A patient wearing a walking exoskeleton is held to its backpack at the waist by one belt that opens in front. Datum: hip axis, z up the backpack.

- The belt passes between the backpack's flat front and a back plate, in a 2 mm gap. Four M4 screws hold it there, at 68 mm either side of the middle and z=100 and 142 mm, under clamp strips.
- It shuts on waists of 750 to 1,160 mm with sewn hook-and-loop tapes 100 mm high, centred on z=108.
- A second belt above it starts at z=182 behind and z=172 in front.
- In front, the thigh cuffs come up outside it when the patient sits. With the thigh at a right angle to the backpack they reach z=107, 25 mm ahead of the belt on a waist of 1,020 mm: keep the belt out of their way on every waist, and above z=10.
- The patient may lean into it with 300 N.
- 80 a year, indoors, removable for washing.

One strip of 2 mm fabric fills the gap behind the back plate and bends freely round the waist. It is cut flat, which needs no costly tool for 80 pieces.

Behind, it is 74 mm high, from z=84 to 158. That leaves 16 mm of cloth beyond each screw centre and stays 24 mm clear of the upper belt. Four punched 4.5 mm holes take the screws; 300 N is only 75 N on each, and the strips grip the cloth between them.

Along the sides it widens to 147 mm, from z=18 to 165, to spread the pull over the belly and to back the full height of the tapes. Most of the growth is downward, as the upper belt leaves little room above.

The outer end reaches 60 mm past the middle. The inner end runs on half way round the far front corner, so that the lap serves the whole range of waists.

The lower edge keeps above z=10, but the belt clears the thigh cuffs only up to a waist of about 1,070 mm. It is drawn on 1,020 mm, and 50 mm more round a belly that grows forward brings it 25 mm ahead, against the cuffs. At 1,160 mm it would be 70 mm ahead and overlap them by 45 mm, so this need is missed. The belt can only follow the belly: for such patients the cuffs must sit at least 45 mm further down the thigh, which is still to be tried with the knee bent.

The part in CadQuery (millimetres):

```python
"""Trunk belt."""

import math
import cadquery as cq

STRIP_PITCH = 42
WEBBING_T = 2
TAPE_T = 1
LAP = WEBBING_T + 2 * TAPE_T  # from the inner end of a strap or belt to the outer, with loop and hook tape between them
FRAME_FRONT = -113
SHOULDER_Y = 68
ANCHOR_Z = {"trunk": 121, "chest": 220, "shoulder": 474}
BACK_X = FRAME_FRONT + WEBBING_T
BELT_LAP = 60
CLEAR = {2.5: 2.9, 3: 3.4, 4: 4.5, 5: 5.5, 6: 6.6, 8: 9}

# lower and upper edge of the belt, behind the back plate and in front
back, front = (84, 158), (18, 165)
front_x, radius = 163, 90
over, inner = front_x + LAP, radius - LAP

# the back plate's rounded corners, which the belt follows on the outside
plate_r = 30
rear_r = plate_r + WEBBING_T
side = 161 + WEBBING_T
reach = plate_r * math.tan(math.radians(22.5))
side_x, side_y = -71 + reach, 161 - plate_r
rear_x, rear_y = BACK_X + 1 + plate_r, 122 - reach

# centre, radius, first and last angle of each bend, from the inner end to the outer
BENDS = [
    ((over - radius, side - radius), inner, 45, 0),
    ((front_x - radius, radius - side), radius, 0, -90),
    ((side_x, -side_y), rear_r, -90, -135),
    ((rear_x, -rear_y), rear_r, -135, -180),
    ((rear_x, rear_y), rear_r, 180, 135),
    ((side_x, side_y), rear_r, 135, 90),
    ((over - radius, side - radius), radius, 90, 0),
]


def bend_points(offset):
    """Start, middle and end of each bend, on one side of the webbing."""
    return [
        [
            (x + (r + offset) * math.cos(math.radians(a)), y + (r + offset) * math.sin(math.radians(a)))
            for a in (first, (first + last) / 2, last)
        ]
        for (x, y), r, first, last in BENDS
    ]


def inner_tip(arcs):
    """The inner end goes on 1 mm past its bend."""
    x, y = arcs[0][0]
    return x - math.sqrt(0.5), y + math.sqrt(0.5)


def side_view(front_start, depth):
    """The belt's height along one side, widening from the back to the front."""
    return (
        cq.Workplane("XZ")
        .polyline([
            (-200, back[0]), (side_x, back[0]), (front_start, front[0]), (200, front[0]),
            (200, front[1]), (front_start, front[1]), (side_x, back[1]), (-200, back[1]),
        ])
        .close()
        .extrude(depth)
    )


# The inner end goes on half way round the far corner, so that it shuts on girths of 750 to 1160.
outside, inside = bend_points(WEBBING_T / 2), bend_points(-WEBBING_T / 2)
plan = cq.Workplane("XY").moveTo(*inner_tip(outside))
for start, middle, end in outside:
    plan = plan.lineTo(*start).threePointArc(middle, end)
plan = plan.lineTo(over + WEBBING_T / 2, -BELT_LAP).lineTo(over - WEBBING_T / 2, -BELT_LAP)
for start, middle, end in reversed(inside):
    plan = plan.lineTo(*end).threePointArc(middle, start)
belt = plan.lineTo(*inner_tip(inside)).close().extrude(200)

heights = side_view(front_x - radius, 200).union(side_view(over - radius, -200))
belt = belt.intersect(heights)

holes = (
    cq.Workplane("YZ", origin=(BACK_X - 3, 0, ANCHOR_Z["trunk"]))
    .rarray(2 * SHOULDER_Y, STRIP_PITCH, 2, 2)
    .circle(CLEAR[4] / 2)
    .extrude(8)
)

result = belt.cut(holes)
```
